Our robot backs into a dock whose sprung tips press on two metal faces at its rear, one above the other at 16 mm pitch. Design that face; one shape serves both, 600 a year.

It sits on the rear of an upright insulating block 18 mm thick. Put the datum on the block's rear surface, at the contact's middle: the robot's vertical axis is 233 mm ahead. Two M4 x 25 screws come through the block, 22 mm to each side, and also carry the leads.

The contact looks out through a window 73 x 11 mm in a round skirt of 246 mm radius. It must stand proud of the skirt, yet stay inside the robot's 250 mm radius. The tip may land 25 mm off centre. It carries 7.5 A at 29.4 V, wiped several times a day in air that is sometimes damp with disinfectant.

The face should stand equally proud of the skirt over its whole length. It is therefore an arc about the robot's axis, of 249.5 mm radius: 3.5 mm proud of the skirt and 0.5 mm inside the limit. A tip 25 mm off centre meets it 1.3 mm further in, which its spring takes up.

The bar is 70 mm long and 9 mm high, which leaves 1 to 1.5 mm all round in the window and 7 mm of air between the two poles. The front corners are rounded by 3 mm, so a tip slides on without catching. About 32 mm to each side remains usable.

Brass conducts well and mills quickly from flat bar; nickel plating keeps the face from tarnishing. At the middle the contact is 16.5 mm thick. That leaves depth for blind M4 threads of 9 mm from behind, of which the screws use 7 mm, so the wiped face has no holes.

CAD program (build123d, mm):

```python
"""Charge contact."""

import math
from build123d import *

PITCH = {3: 0.5, 4: 0.7, 5: 0.8, 6: 1, 12: 1.5, 20: 1.5, 44: 2}
THREAD_DEPTH = {4: 12, 5: 15, 6: 18}  # blind holes
DRILL_PAST = 4  # core hole beyond the thread
CONTACT_L = 70
CONTACT_H = 9
CONTACT_R = 249.5
CONTACT_SCREW = 22
CONTACT_THREAD = 9
BLOCK_X = -233
X = Vector(1, 0, 0)


def tan(degrees):
    return math.tan(math.radians(degrees))


def facing(point, way, across=None):
    """The place at a point whose z looks along a way."""
    return Plane(point, x_dir=across, z_dir=way).location


def turned(outline):
    """A solid of revolution about z, from (radius, z) corners."""
    with BuildPart() as part:
        with BuildSketch(Plane.XZ):
            Polygon(*outline, align=None)
        revolve(axis=Axis.Z)
    return part.part


def blind_thread(size, depth=None):
    """A tapped hole from z = 0 down, with its core hole and the drill's point."""
    depth, core = depth or THREAD_DEPTH[size], (size - PITCH[size]) / 2
    end = depth + DRILL_PAST
    return turned([(0, 0), (size / 2, 0), (size / 2, -depth), (core, -depth), (core, -end), (0, -end - core / tan(59))])


def contact_outline():
    """The back lies on x = 0; the face follows the skirt."""
    with BuildSketch() as outline:
        with Locations((-BLOCK_X, 0)):
            Circle(CONTACT_R)
        Rectangle(CONTACT_R, CONTACT_L, align=(Align.MAX, Align.CENTER), mode=Mode.INTERSECT)
        fillet(outline.vertices().group_by(Axis.X)[0], 3)
    return outline.sketch


with BuildPart() as contact:
    extrude(contact_outline(), amount=CONTACT_H / 2, both=True)
    with Locations(*[facing((0, y, 0), X) for y in (-CONTACT_SCREW, CONTACT_SCREW)]):
        add(blind_thread(4, CONTACT_THREAD), mode=Mode.SUBTRACT)

result = contact.part
```
